An ultrasonic range sensor looks out over each corner of a rescue vehicle's bumpers and needs a housing. The origin lies on the mounting plate's upper face; x points outward, square to the bumper.

- The plate, 2.5 mm thick, has 4 mm holes at (−28, ±27) and (10, 0) mm. Screws come from below.
- Sensor: a cylinder 18 mm across and 16 mm long on a board of 26 × 24 mm. The board's front lies at x 4 mm, the sensor's axis 28 mm above the plate, level along x. It is glued in from behind.
- Its lead arrives from the vehicle's side.
- The bumper's inner face is at x 47 mm and its top 5.5 mm above the plate; the beam must pass over it.
- Splashes, stones, and knocks in rubble.
- Four a year, the same for every corner.

Four identical shells a year don't pay for a mould, so this is nylon powder, printed as one piece with its bosses.

The skin is faceted, about 60 mm deep, 100 mm wide and 55 mm high, with 2 mm walls. Its front stays more than 20 mm behind the bumper, which meets an obstacle first. It is symmetric about the beam, so one shape serves left and right. It is open below, where the plate covers most of it, and behind, where sensor and lead go in. These openings mean it sheds splashes but isn't sealed.

A sleeve with an 18.3 mm bore and walls of nearly 3 mm holds the sensor level. The sensor's face ends about 2 mm behind the skin, protected but with a free view over the bumper.

Three bosses, 10 mm thick, have 2.8 mm holes 12 mm deep. The rear two are 14 mm high, the front one 18 mm. A 3.5 × 13 tapping screw reaches 10.5 mm into them through the plate.

The front boss is higher because the front wall leans away from it, so they join only over the lowest 5 mm, on some 20 mm² against 80 mm² at each rear boss. At 14 mm its top would end 2 mm below the sleeve, and a knock above the bumper, which tips the shell back, could tear it off there. At 18 mm it runs into the sleeve's underside with its whole section, which adds nearly 80 mm².

CAD program (OpenSCAD, mm):

```openscad
// Corner pod.

$fn = 96;

POD_SONAR_Z = 28;
POD_SIDE = [[-35, 0], [16, 0], [25, 42], [22, 55], [-35, 55]];
POD_PLAN = [[-35, 30], [0, 50], [30, 36]];
// The same outlines, their walls run on past the open back and base
POD_SIDE_OPEN = [[-70, -42], [7, -42], [25, 42], [22, 55], [-70, 55]];
POD_PLAN_OPEN = [[-70, 10], [0, 50], [30, 36]];
POD_SCREWS = [[-28, -27], [-28, 27], [10, 0]];
POD_BOSSES = [14, 14, 18];  // their heights; the front one runs into the sleeve
HOUSING_WALL = 2;
SONAR_D = 18;
PRINT_FIT = 0.3;  // the sleeve's bore is so much wider than the sensor
POD_SONAR = [4, 0, POD_SONAR_Z];
eps = 0.01;

// An outline that is symmetric about the x axis, from its upper half.
function both_sides(half) = concat(
    half,
    [for (i = [len(half) - 1 : -1 : 0]) if (half[i][1] != 0) [half[i][0], -half[i][1]]]
);

// The block that has the given side view and plan, its faces moved in by inset.
module faceted(side, plan, inset = 0) {
    intersection() {
        rotate([90, 0, 0])
            linear_extrude(120, center = true)
                offset(delta = -inset) polygon(side);
        linear_extrude(120, center = true)
            offset(delta = -inset) polygon(both_sides(plan));
    }
}

module skin() {
    faceted(POD_SIDE, POD_PLAN);
}

// Hollows the faceted skin, open behind and below, and adds screw bosses and the sleeve for a ranger.
module corner_pod() {
    difference() {
        intersection() {
            skin();
            union() {
                difference() {
                    skin();
                    faceted(POD_SIDE_OPEN, POD_PLAN_OPEN, HOUSING_WALL);
                }
                for (i = [0 : len(POD_SCREWS) - 1])
                    translate(POD_SCREWS[i])
                        cylinder(d = 10, h = POD_BOSSES[i]);
                translate(POD_SONAR)
                    rotate([0, 90, 0])
                        cylinder(d = SONAR_D + 6, h = 30);
            }
        }
        translate(POD_SONAR)
            rotate([0, 90, 0])
                translate([0, 0, -eps])
                    cylinder(d = SONAR_D + PRINT_FIT, h = 30 + eps);
        for (p = POD_SCREWS)
            translate([p[0], p[1], -eps])
                cylinder(d = 2.8, h = 12 + eps);
    }
}

corner_pod();
```
